Design the bracket that holds a bumper bar ahead of a mobile platform; front and rear use the same one, 600 a year. Datum: the floor under the vehicle's middle, x towards the bumper.

- The bar is a steel tube, 480 mm long in y. Its rear face is at x = 360, from z = 127 to 157.
- The frame's underside is flat at z = 105 and 100 mm wide, up to x = 238, then rises to 142 at x = 289. It has M6 threads at x = 178 and 224, y = ±37.
- The wheels are 190 mm across, with their axles at z = 90 to 113. Steered about upright axes at x = 243, y = ±182, they sweep a radius of 102 mm at axle height and less above it.
- Load: the vehicle pushing a wall with all its wheels, 1,260 N along x at z = 144. It may land on one side only.

Road spray and stones reach it. It must come off with hand tools.

The bar sits higher than the frame's underside and the wheels leave only a narrow way between, so the bracket is a stepped plate. One 5 mm S355 sheet, laser-cut and bent twice by 30°, makes it. The inner bend radius is 10 mm.

A shelf with its top at z = 152 is welded to the bar's rear face. A ramp leads down to a foot under the frame, held by four M6 screws in 6.6 mm holes. The outer edges follow the wheels' circles and clear them by at least 2 mm. Once welded, bracket and bar are painted black against rust.

Windows leave a strap on each side of the ramp. The straps are about 44 mm wide at the middle window's lower edge, where the load's lever is 16 mm. Shared by both, 1,260 N gives 630 × 16 / (44 × 5² / 6) = about 55 MPa. On one strap alone it gives about 110, under the yield of 355. A full push on the bar's end also twists the bracket, and that sets the straps' width. Their middles are 124 mm apart, so the near one takes 1,260 × (240 + 62) / 124 = about 3,070 N. That gives 3,070 × 16 / (44 × 5² / 6) = about 270 MPa. Straps 23 mm wide and 134 mm apart, with a lever of 20 mm, would see up to 600; the bar's own stiffness takes off some of it, but not surely enough.

So the sides of the ramp's middle window run straight from y = ±74 at the upper bend to ±40 at the window's lower edge, and below it the ramp is whole. At the lower bend it is 152 mm wide and the lever is 42 mm. There a push on the bar's end bends it with 1,260 × 42 / (152 × 5² / 6) = about 84 MPa and twists it with 3 × 1,260 × 240 × sin 30° / (152 × 5²) = about 120 MPa of shear, together √(84² + 3 × 120²) = about 225. The push on the bar's end is still to be tested.

CAD program (build123d, mm):

```python
"""Bumper bracket."""

import math
from build123d import *

KEEL_Y = 50
KEEL_Z = 105
BAR_X = 365
BAR_W = 10
BAR_Y = 240
BRACKET_Z, BRACKET_KNEE_X, BRACKET_SLOPE = 152, 324, 30
BRACKET_T, BRACKET_BEND_R, BRACKET_HEEL_X = 5, 10, 166  # bears the push of all four wheels
BRACKET_EDGE_X, BRACKET_ARM = 354, (74, 116)
BRACKET_WINDOWS = [[(350, 88), (350, 97), (339, 97), (335, 88)], [(350, 103), (350, 122), (333, 104)]]
BRACKET_EYE = (95, 6, 4.5)  # y and width of the window across the knee, and its reach beyond the bend
RAMP_Y = 76
BRACKET_BOLTS = [(x, y) for x in (178, 224) for y in (-37, 37)]
CLEAR = {3: 3.4, 4: 4.5, 5: 5.5, 6: 6.6}
DOWN = (Align.CENTER, Align.CENTER, Align.MAX)


def sin(a):
    return math.sin(math.radians(a))


def tan(a):
    return math.tan(math.radians(a))


def both_sides(half):
    """A whole outline from its half at +u."""
    return [*half, *[(-u, v) for u, v in reversed(half)]]


def prism(plane, outline, amount, mode=Mode.ADD, both=False, radius=0):
    """Extrudes a polygon into the part that is being built."""
    with BuildSketch(plane) as face:
        Polygon(*outline, align=None)
        if radius:
            fillet(face.vertices(), radius)
    extrude(face.sketch, amount, dir=plane.z_dir, both=both, mode=mode)


def drilled(d, depth):
    Cylinder(d / 2, depth, align=DOWN, mode=Mode.SUBTRACT)


def fold(wall, start, end, angle, t, radius=None):
    """Adds a bend to the edge of the sheet on wall, which lies left of start to end. Gives the plane of the next wall, with y away from the bend."""
    a, b = wall.from_local_coords(start), wall.from_local_coords(end)
    along, up, radius = (b - a).normalized(), wall.z_dir, radius or t
    hinge = Axis(a + up * (radius + t), -along) if angle > 0 else Axis(a - up * radius, along)
    revolve(Face(Wire.make_polygon([a, b, b + up * t, a + up * t])), hinge, abs(angle))
    return Plane(hinge.position + ((a + b) / 2 - hinge.position).rotate(Axis((0, 0, 0), hinge.direction), abs(angle)), -along, up.rotate(Axis((0, 0, 0), hinge.direction), abs(angle)))


def holes(plane, places, d, t):
    with Locations(plane.offset(t)):
        with Locations(*places):
            drilled(d, t)


t, r, (arm_in, arm_out) = BRACKET_T, BRACKET_BEND_R, BRACKET_ARM
front = BAR_X - BAR_W / 2
shelf = Plane.XY.offset(BRACKET_Z - t)
knee = BRACKET_KNEE_X + (r + t) * tan(BRACKET_SLOPE / 2)
ramp_l = (BRACKET_Z - KEEL_Z) / sin(BRACKET_SLOPE) - (2 * r + t) * tan(BRACKET_SLOPE / 2)
eye_y, eye_w, eye_l = BRACKET_EYE
straps = [(arm_in, eye_y - eye_w / 2), (eye_y + eye_w / 2, arm_out)]
with BuildPart() as bracket:
    with BuildSketch(shelf):
        with BuildLine():
            Polyline((BRACKET_EDGE_X, 166), (BRACKET_EDGE_X, BAR_Y - 2), (front, BAR_Y - 2), (front, 0), (BRACKET_EDGE_X, 0), (BRACKET_EDGE_X, arm_in - 4), (BRACKET_EDGE_X - 4, arm_in), (knee, arm_in), (knee, arm_out))
            ThreePointArc((knee, arm_out), (346, 139), (BRACKET_EDGE_X, 166))  # follows the sweep of the tyre
        make_face()
        for window in BRACKET_WINDOWS:
            with BuildSketch(mode=Mode.SUBTRACT) as cut:
                Polygon(*window, align=None)
                fillet(cut.vertices(), 1.5)
        with Locations((knee, eye_y)):
            SlotOverall(2 * eye_l, eye_w, mode=Mode.SUBTRACT)
        mirror(about=Plane.XZ)
    extrude(amount=t)
    for low, high in straps + [(-high, -low) for low, high in straps]:
        ramp = fold(shelf, (knee, high), (knee, low), -BRACKET_SLOPE, t, r)
    ramp = ramp.shift_origin((ramp.origin.X, 0, ramp.origin.Z))
    with BuildSketch(ramp):
        with BuildLine():
            Polyline((arm_out, 0), (arm_in, 0), (40, 39), (0, 39), (0, ramp_l), (RAMP_Y, ramp_l), (RAMP_Y, 62))  # straps wide enough for a push on the bar's end
            ThreePointArc((RAMP_Y, 62), (90, 29), (arm_out, 0))
        make_face()
        with Locations((eye_y, 0)):
            SlotOverall(2 * eye_l, eye_w, rotation=90, mode=Mode.SUBTRACT)
        mirror(about=Plane.YZ)
    extrude(amount=t)
    foot = fold(ramp, (RAMP_Y, ramp_l), (-RAMP_Y, ramp_l), BRACKET_SLOPE, t, r)
    heel = foot.origin.X - BRACKET_HEEL_X
    prism(foot, both_sides([(RAMP_Y, 0), (RAMP_Y, heel / 3), (KEEL_Y, heel)]), t)
    holes(Plane.XY.offset(KEEL_Z - t), BRACKET_BOLTS, CLEAR[6], t)

result = bracket.part
```
